- Keeps two faces 30 mm apart while an M6 screw clamps them together.
- Four per machine lock a sliding clamp plate to an aluminium profile bar. The spacer stands over a T-slot with an 8.2 mm mouth; the screw goes into a nut in that slot.
- Four more hold a cable channel's plate off a steel bracket.
- At the bar, a guide block's side is 18 mm from the screw's axis.
- Clamping force: about 6 kN.
- Setters undo the clamp now and then, so the ends shouldn't cut into the bar.
- 320 a year in all.

Length and bore come from the joint: 30 mm, and 6.6 mm for an M6 screw. The outside diameter is the choice. It has to bridge the 8.2 mm slot, and at 16 mm, less the chamfer, it rests on 3.4 mm of lip on each side. That is about 60 mm² of contact, or 100 MPa at 6 kN, which the bar's alloy stands. A 12 mm tube would have less than 2 mm on each lip. At 16 mm there are still 10 mm of air to the guide block.

It is turned from 6061 bar and parted off. A 0.5 mm chamfer at both ends takes away the sharp edge that would mark the bar. One length serves both places, so the shop makes a single part.

CAD program (build123d, mm):

```python
"""Lock spacer."""

from collections import namedtuple
from build123d import *

Guide = namedtuple("Guide", "rail_w rail_h pitch screw sink_d sink w h length body under holes tap tap_depth")
CLEARANCE = {3: 3.4, 4: 4.5, 5: 5.5, 6: 6.6, 8: 9, 10: 11, 12: 13.5, 16: 17.5}
LEAD_IN = 0.5
G20 = Guide(20, 17.5, 60, 5, 9.5, 8.5, 44, 30, 77, 50, 4.6, (36, 32), 5, 6)
SPACER_D = 16
SPACER_L = G20.h
UP = Rot(0, 0, 0)
MIDDLE = [(0, 0)]


def at(x=0, y=0, z=0, facing=UP, spin=0):
    return Pos(x, y, z) * facing * Rot(0, 0, spin)


def holes(face, points, d, depth):
    """Holes from a face, against its normal."""
    with Locations(*[face * Pos(*p) for p in points]):
        Cylinder(d / 2, depth, align=(Align.CENTER, Align.CENTER, Align.MAX), mode=Mode.SUBTRACT)


with BuildPart() as spacer:
    with BuildSketch():
        Circle(SPACER_D / 2)
    extrude(amount=SPACER_L)
    chamfer(spacer.edges().filter_by(GeomType.CIRCLE), LEAD_IN)
    holes(at(z=SPACER_L), MIDDLE, CLEARANCE[6], SPACER_L)

result = spacer.part
```
